- Drives a toothed belt from a servo motor in a robot's forearm, at a ratio of 1:1.
- Motor shaft: 19 mm, 40 mm long from the flange face, 6 mm key, M6 thread in its end. A shoulder of 25 mm lies level with the flange face; round it the flange is recessed, 44 mm across and 1 mm deep.
- Belt: HTD 5M, 15 mm wide, 540 mm long, on 170 mm centres. Its middle runs 55 mm from the flange face, beyond the shaft's end. The driven pulley has one rim, on the side away from the motor.
- Motor and pulley go in together through a 95 mm opening.
- 16 N m at peak, reversing, at up to 3,470 rpm.
- The motor's bearings must not take a pressing force at fitting.
- Dry, up to 55 °C; 1,000 a year.

A 540 mm belt on 170 mm centres at 1:1 leaves 200 mm for the pulleys, so each has 40 teeth. The rim is 67.5 mm across and passes the opening. The belt pull at peak is 16 / 0.0318 = 500 N.

The belt runs about 15 mm beyond the shaft's end, so the toothed part overhangs on a long hub: 40 mm in diameter, 63.5 mm over all, seated on the shaft's shoulder. A 30 mm recess in the open side lets a washer and M6 screw reach the shaft and draw the hub home. The bore ends 1 mm past the shaft, so the washer presses on the pulley.

Reversing torque would work a loose key, so the bore is made 0.035 mm under size and the pulley goes on hot, without pressing. It is turned from C45, with milled teeth and a broached keyway. One rim is enough, on the motor side; the other side stays open for the belt.

The part in build123d (millimetres):

```python
"""Motor pulley, from its open side toward the motor, whose flange face lies at z = 63.5."""

import math
from collections import namedtuple
from build123d import *

SLIP = 0.04
PRESS = 0.05
MOTOR_FIT = 0.035  # with H7 on it, a P7 bore for the motors' pulleys, which go on hot
CLEAR = {3: 3.4, 4: 4.5, 5: 5.5, 6: 6.6, 8: 9, 10: 11, 12: 13.5, 16: 17.5, 20: 22}
KEYS = {14: (5, 5, 3), 15: (5, 5, 3), 19: (6, 6, 3.5), 25: (6, 4, 2.5), 32: (10, 8, 5), 35: (6, 4, 2.5)}  # DIN 6885: width, height, seat depth; the hollow shafts take its low form
Circlip = namedtuple("Circlip", "seat groove edge t")
PULLEY_CLIP = Circlip(42, 44.5, 36.5, 1.75)
OUTER_CLIP, MIDDLE_CLIP = Circlip(35, 33, 41, 1.5), Circlip(25, 23.9, 30, 1.2)  # DIN 471
Motor = namedtuple("Motor", "square length pilot circle size flange shaft reach")
WRIST_MOTOR = Motor(116, 180, 95, 115, 8, 10, 19, 40)
ARM_REAR = -212
A5_BELT_X, A4_BELT_X, SHAFT_BEARING_X = -185, -165, -121
MIDDLE_BEARING_X = -149
BELT_PITCH = 5
BELT_W = 15
TRACK = 16.5
RIM_T = 1.5
GROOVE_R, GROOVE_DEPTH, GROOVE_FLARE, GROOVE_TIP = 1.6, 2.2, 6, 0.5  # HTD 5M, ISO 13050
ARM_TEETH = 40


def polar(r, angle, centre=(0, 0)):
    return (centre[0] + r * math.cos(math.radians(angle)), centre[1] + r * math.sin(math.radians(angle)))


def corners(w, h, centre=(0, 0)):
    return [(centre[0] + i * w / 2, centre[1] + j * h / 2) for i, j in ((1, 1), (-1, 1), (-1, -1), (1, -1))]


def top(z):
    return Plane((0, 0, z), (1, 0, 0), (0, 0, 1))


CENTRE = [(0, 0)]


def tip_d(teeth):
    return round(teeth * BELT_PITCH / math.pi - 1.14, 1)


Spline = namedtuple("Spline", "module teeth length relief")  # involute, 20 degrees
Shaft = namedtuple("Shaft", "d bore start length keys spline clip clip_x", defaults=(None, None, 0))
OUTER_SHAFT = Shaft(35, 27, -138, 644, (9,), Spline(1, 33, 23, 12), OUTER_CLIP, SHAFT_BEARING_X + 14)
MIDDLE_SHAFT = Shaft(25, 16, -167, 729, (9,), Spline(0.5, 41, 18, 12), MIDDLE_CLIP, MIDDLE_BEARING_X + 9)
Pulley = namedtuple("Pulley", "teeth bore fit hub_d hub recess nose", defaults=((0, 0), 0))
NOSE, END_WASHER, END_WASHER_X = 3, (6.6, 28, 3), ARM_REAR + WRIST_MOTOR.reach + 1
MOTOR_PULLEY, SHORT_PULLEY = (Pulley(ARM_TEETH, WRIST_MOTOR.shaft, MOTOR_FIT, 40, x - RIM_T - ARM_REAR, (END_WASHER[1] + 2, x + TRACK - END_WASHER_X)) for x in (A4_BELT_X, A5_BELT_X))
OUTER_PULLEY = Pulley(ARM_TEETH, OUTER_SHAFT.d, PRESS, 52, SHAFT_BEARING_X - A4_BELT_X - TRACK - RIM_T, (42 + SLIP, MIDDLE_SHAFT.clip_x - A4_BELT_X), 43)


def outline(points, radius=0):
    """A polygon with round corners."""
    turning = sum(a[0] * b[1] - b[0] * a[1] for a, b in zip(points, [*points[1:], points[0]]))
    with BuildSketch() as sketch:
        Polygon(*(points if turning > 0 else points[::-1]), align=None)
        if radius:
            fillet(sketch.vertices(), radius)
    return sketch.sketch


def discs(d, points=CENTRE):
    with BuildSketch() as sketch:
        with Locations(*points):
            Circle(d / 2)
    return sketch.sketch


def raised(sketch, plane, height, taper=0, mode=Mode.ADD):
    return extrude(plane * sketch, height, dir=plane.z_dir, taper=taper, mode=mode)


def turned(profile, plane=Plane.XY, radius=0, mode=Mode.ADD):
    """Revolves (radius, height) points about the plane's normal; radius rounds the corners off the axis."""
    with BuildSketch(Plane(plane.origin, plane.x_dir, -plane.y_dir)) as sketch:
        Polygon(*profile, align=None)
        if radius:
            fillet([v for v in sketch.vertices() if v.X > 0.01], radius)
    return revolve(sketch.sketch, Axis(plane.origin, plane.z_dir), mode=mode)


def ring(inside, outside, start, end, plane=Plane.XY, mode=Mode.ADD):
    return turned([(inside / 2, start), (outside / 2, start), (outside / 2, end), (inside / 2, end)], plane, mode=mode)


def keyway(d, start, end):
    """The keyway of a hub, toward +x."""
    width, height, depth = KEYS[d]
    reach = d / 2 - depth + height + 0.2
    raised(outline(corners(reach, width, (reach / 2, 0))), top(start), end - start, mode=Mode.SUBTRACT)


def stepped(steps, inside=False, edge=0.5):
    """The turned contour over (diameter, from, to) steps, with its outer corners chamfered."""
    way, points = 1 if inside else -1, []
    for k, (d, start, end) in enumerate(steps):
        r = d / 2
        proud = [not 0 <= j < len(steps) or way * (steps[j][0] - d) > 4 * edge for j in (k - 1, k + 1)]
        points += [(r + way * edge, start), (r, start + edge)] if proud[0] and d > CLEAR[5] else [(r, start)]
        points += [(r, end - edge), (r + way * edge, end)] if proud[1] and d > CLEAR[5] else [(r, end)]
    return points


Round = namedtuple("Round", "outside inside edge grooves", defaults=(0.5, ()))  # a groove: from one diameter to another, and from one height to another


def cut_grooves(shape):
    for mouth, floor, start, end in shape.grooves:
        ring(min(mouth, floor), max(mouth, floor), start, end, mode=Mode.SUBTRACT)


def lathe_body(shape):
    turned(stepped(shape.outside, False, shape.edge) + stepped(shape.inside, True, shape.edge)[::-1])
    cut_grooves(shape)


def clip_groove(clip, face, way=1):
    """On one side of a bearing's face."""
    return (clip.seat, clip.groove, *sorted((face, face + way * (clip.t + 0.1))))


def pulley_shape(pulley):
    """The teeth run out into a relief before the rim."""
    d, rim, (recess, floor) = tip_d(pulley.teeth), TRACK + RIM_T, pulley.recess
    end = rim + pulley.hub
    inside = [(recess, 0, floor)] * bool(floor) + [(pulley.bore - pulley.fit, floor, end)]
    hub = [(pulley.hub_d, rim, end - NOSE), (pulley.nose, end - NOSE, end)] if pulley.nose else [(pulley.hub_d, rim, end)]
    grooves = [(d, d - 2 * GROOVE_DEPTH - 0.4, BELT_W, TRACK)] + [clip_groove(PULLEY_CLIP, MIDDLE_BEARING_X - A4_BELT_X, -1)] * (pulley is OUTER_PULLEY)
    return Round([(d, 0, TRACK), (d + 5, TRACK, rim), *hub], inside, 0.3, grooves)


def pulley_grooves(teeth):
    """A round root, flared flanks and round tips."""
    r = tip_d(teeth) / 2
    left, right = (polar(GROOVE_R, side * (90 + GROOVE_FLARE), (r - GROOVE_DEPTH + GROOVE_R, 0)) for side in (1, -1))
    with BuildSketch() as groove:
        with BuildLine():
            ThreePointArc(left, (r - GROOVE_DEPTH, 0), right)
            Polyline(right, polar(3, -GROOVE_FLARE, right), polar(3, GROOVE_FLARE, left), left)
        make_face()
    with BuildSketch() as section:
        Circle(r)
        with PolarLocations(0, teeth):
            add(groove.sketch, mode=Mode.SUBTRACT)
        fillet([v for v in section.vertices() if math.hypot(v.X, v.Y) > r - 0.01], GROOVE_TIP)
    return discs(2 * r) - section.sketch


pulley = MOTOR_PULLEY

with BuildPart() as part:
    lathe_body(pulley_shape(pulley))
    raised(pulley_grooves(pulley.teeth), Plane.XY, BELT_W, mode=Mode.SUBTRACT)
    keyway(pulley.bore, pulley.recess[1], TRACK + RIM_T + pulley.hub)

result = part.part
```
